Between the two door tiers a 4 mm deck crosses the robot. The gaps to the compartments, 40 mm above it and about 44 mm below, would show the mechanism and admit fingers. One part, used upright on the deck and turned over beneath it, shall close both: 2,000 a year.

Datum: the body's axis, x sideways, y forward, heights from the deck's face.

- Door arms and links, 5 mm thick, pass through at heights 19 to 24, sweeping x 7 to 150 on both sides. A clutch lets a door's arms slip at 1.5 N m.
- The doors' hinge ears come in to radius 198.8, and to y 157 near x ±125.
- The compartment is up to 299 mm wide. Its floor's front edge rests on the upright part with up to 50 N.
- The deck can take M4 threads right through, and both parts share it.

Guests see this face whenever a door is open.

The face must lie as far forward as the hinge ears allow and still let the arms through. I give it an arc of radius 196, nearly 3 mm behind the ears, and flat wings at y 153 that run out to x ±159, past the compartment's sides.

Two slots, 8 mm high and from x 5 to 153, leave 1.5 mm above and below the arms. They keep out a grown finger, 12 mm on the standard probe, and a child's of 8.6 mm. Slots of 9 mm would pass the child's with 0.4 mm to spare, and an arm could nip it against a slot's end. A toddler's finger fits even at 8 mm and can be nipped there; the clutch holds the nip to about 37 N, 1.5 N m at 41 mm from the arm's axis. The slots run along y, as the moulding leaves its core, so they need no slides.

The wall is 2 mm ABS, 40 mm high; beneath the deck 4 to 5 mm stay open. A rib 5 mm deep stiffens the free edge, where the compartment's floor rests, and another stiffens each end.

Four lugs with open 4.5 mm slots take the screws at x 146, 48, -66 and -124. They are unlike on the two sides on purpose: the turned-over copy finds its own threads, 18 mm or more from the first one's.

CAD program (build123d, mm):

```python
"""Band fascia."""

import math
from functools import cache
from build123d import *

BODY_R = 225
WALL = 3  # thickness of the lugs
DRAFT = 0.012  # slope of the lugs and of the free edge's rib
BAND_H = 26
LUG_SLOT = 4.5
DECK_T = 4
UPPER_LINER_LIFT = 40
FASCIA_R, FASCIA_WING, FASCIA_HALF, FASCIA_T, FASCIA_RIB = 196, 153, 159, 2, 5  # an arc behind the leaves' ears, with flat wings to the jambs
FASCIA_SLOT, FASCIA_SLOT_ENDS = 8, (5, 153)  # the arms and links pass, a child's finger of 8.6 doesn't
FASCIA_LUG_XS, FASCIA_LUG_W, FASCIA_SCREW_BACK = (146, 48, -66, -124), 12, 13  # unlike on the two sides, so that two share the mid deck
ARM_T = 5
ARM_DEPTH = 8
LINK_LIFT = round((BAND_H - DECK_T) / 2)  # from the deck to the edge of the door's opening


def pairs(*points):
    """Each point on the right and on the left."""
    return [(side * x, y) for x, y in points for side in (1, -1)]


FASCIA_SCREWS = [(x, max(math.sqrt(FASCIA_R**2 - x**2), FASCIA_WING) - FASCIA_SCREW_BACK) for x in FASCIA_LUG_XS]


def fascia_plan(back=0):
    """All that lies behind a fascia's face, or behind a face so far further back."""
    with BuildSketch() as plan:
        Circle(FASCIA_R - back)
        Rectangle(2 * BODY_R, 2 * (FASCIA_WING - back))
    return plan.sketch


def fascia(height, sill):
    """It stands on a deck and closes the gap to the bay's floor; turned over, it hangs under one and closes the gap to a bay's roof.
    The opening's edge lies a sill's height from that deck. It leaves its core toward +y."""
    rear, (start, end) = FASCIA_WING - FASCIA_T - FASCIA_RIB, FASCIA_SLOT_ENDS
    fall = DRAFT * (FASCIA_R - rear)
    with BuildPart() as strip:
        with BuildSketch(Plane.YZ):  # a rib stiffens the free edge
            Polygon((rear, height - FASCIA_T + fall), (FASCIA_R, height - FASCIA_T), (FASCIA_R, height), (rear, height - fall), align=None)
        extrude(amount=FASCIA_HALF - FASCIA_T / 2, both=True)
        extrude(fascia_plan(FASCIA_T + FASCIA_RIB), amount=height, mode=Mode.SUBTRACT)
        with BuildSketch():  # and one each end
            with Locations(*pairs((FASCIA_HALF - FASCIA_T / 2, FASCIA_WING))):
                Trapezoid(FASCIA_T, FASCIA_T + FASCIA_RIB, 89, rotation=180, align=(Align.CENTER, Align.MIN))
        extrude(amount=height)
        with BuildSketch():
            with Locations((0, FASCIA_WING - FASCIA_T)):
                Rectangle(2 * FASCIA_HALF, BODY_R, align=(Align.CENTER, Align.MIN))
            add(fascia_plan(FASCIA_T), mode=Mode.SUBTRACT)
        extrude(amount=height)
        for screw in FASCIA_SCREWS:
            add(fascia_lug(screw))
        extrude(fascia_plan(), amount=height, mode=Mode.INTERSECT)
        with BuildSketch(Plane.XZ.offset(FASCIA_T - FASCIA_WING)):
            with Locations(*pairs(((start + end) / 2, sill + ARM_DEPTH + ARM_T / 2))):
                RectangleRounded(end - start, FASCIA_SLOT, 1)
        extrude(amount=-BODY_R, mode=Mode.SUBTRACT)
    return strip.part


def fascia_lug(screw):
    """A drafted lug from the fascia's wall back to a screw, with an open slot."""
    tip, root = -6, FASCIA_SCREW_BACK + 4
    with BuildPart() as part:
        with BuildSketch(Plane.YZ):
            Polygon((tip, (root - tip) * DRAFT), (root, 0), (root, WALL + root * DRAFT), (tip, WALL + tip * DRAFT), align=None)
        extrude(amount=FASCIA_LUG_W, both=True)
        with BuildSketch():
            with Locations((0, tip)):
                Trapezoid(FASCIA_LUG_W + 1, root - tip, 89, rotation=180, align=(Align.CENTER, Align.MAX))
                SlotOverall(LUG_SLOT - 2 * tip, LUG_SLOT, rotation=90, mode=Mode.SUBTRACT)
        extrude(amount=2 * WALL, mode=Mode.INTERSECT)
    return Pos(screw) * part.part


@cache
def make_band_fascia():
    return fascia(UPPER_LINER_LIFT, LINK_LIFT)


result = make_band_fascia()
```
